Two round bars form the deadbolt of a gate lock, and both are this piece. Measure from the outer face of the sliding web that carries them.
- The web is 2 mm steel plate, the front of a bent U 16 mm high. It is flat over only the middle 8 mm of that height, centred on the bars. Behind it, 1.5 mm is free before a moving lever, which ends its swing against the back of one bar.
- The lock's front face is 24.5 mm ahead when the bolt is withdrawn; the bar must not stand beyond it.
- The bolt moves out 20 mm, through 12.6 mm guide holes that fill the last 3.5 mm before the front face.
- The gap to the gate post is up to 5 mm, and the bar must reach at least 12 mm past the post's edge.
- 1,000 N across the bar at that gap.
- The tip is exposed to rain and is seen whenever the gate is locked.
- 120,000 a year.

The bar is 24.5 mm long, so it ends level with the front when withdrawn. Thrown, it stands out 20 mm and reaches 15 mm past the post's edge at the widest gap.

At 12 mm diameter it has 0.3 mm of play on each side in its guides. The 1,000 N acts 5 mm in front of them: 5,000 N·mm / 170 mm³ = 29 MPa. The joint to the web is therefore the weaker place. A 5 mm spigot passes through and is riveted to a 7.5 mm head, 1.5 mm high, which just fits the free space, stops the lever and lies within the web's 8 mm flat. The bar's 12 mm shoulder overhangs that flat by 2 mm above and below, so a load up or down tilts it over an edge only 4 mm from its axis. That pulls on the spigot with at most 5,000 N·mm / 4 mm = 1,250 N, or 64 MPa on its 19.6 mm², which C10C carries well.

C10C is soft enough to extrude the spigot cold in two blows and to rivet without cracking. Nickel under chrome protects the exposed end, and a 0.5 mm chamfer helps it find the keeper.

The part in CadQuery (millimetres):

```python
"""Bar."""

import cadquery as cq

PLATE = 2
CASE_L = 100
END_X = CASE_L / 2
WEB_X = 25.5
BAR_D = 12
BAR_SPIGOT = 5
BAR_HEAD = (7.5, 1.5)


def pellet(d, length, edge=0.25):
    """The profile of a pin with both ends chamfered."""
    return [(0, 0), (d / 2 - edge, 0), (d / 2, edge), (d / 2, length - edge), (d / 2 - edge, length), (0, length)]


def rivet_end(d, head, t, riveted):
    """The profile of a spigot through a sheet t below z = 0, with its head or the tail that makes it."""
    head_d, head_h = head
    if riveted:
        return [(0, -t - head_h), (head_d / 2, -t - head_h), (head_d / 2, -t), (d / 2, -t), (d / 2, 0)]
    tail = -t - head_h * (head_d / d) ** 2
    return [(0, tail), (d / 2, tail), (d / 2, 0)]


def bar_profile(riveted):
    return [*rivet_end(BAR_SPIGOT, BAR_HEAD, PLATE, riveted), (BAR_D / 2, 0), *pellet(BAR_D, END_X - WEB_X, 0.5)[3:]]


riveted = True
profile = bar_profile(riveted)

result = cq.Workplane("XZ").polyline(profile).close().revolve(360, (0, 0, 0), (0, 1, 0))
```
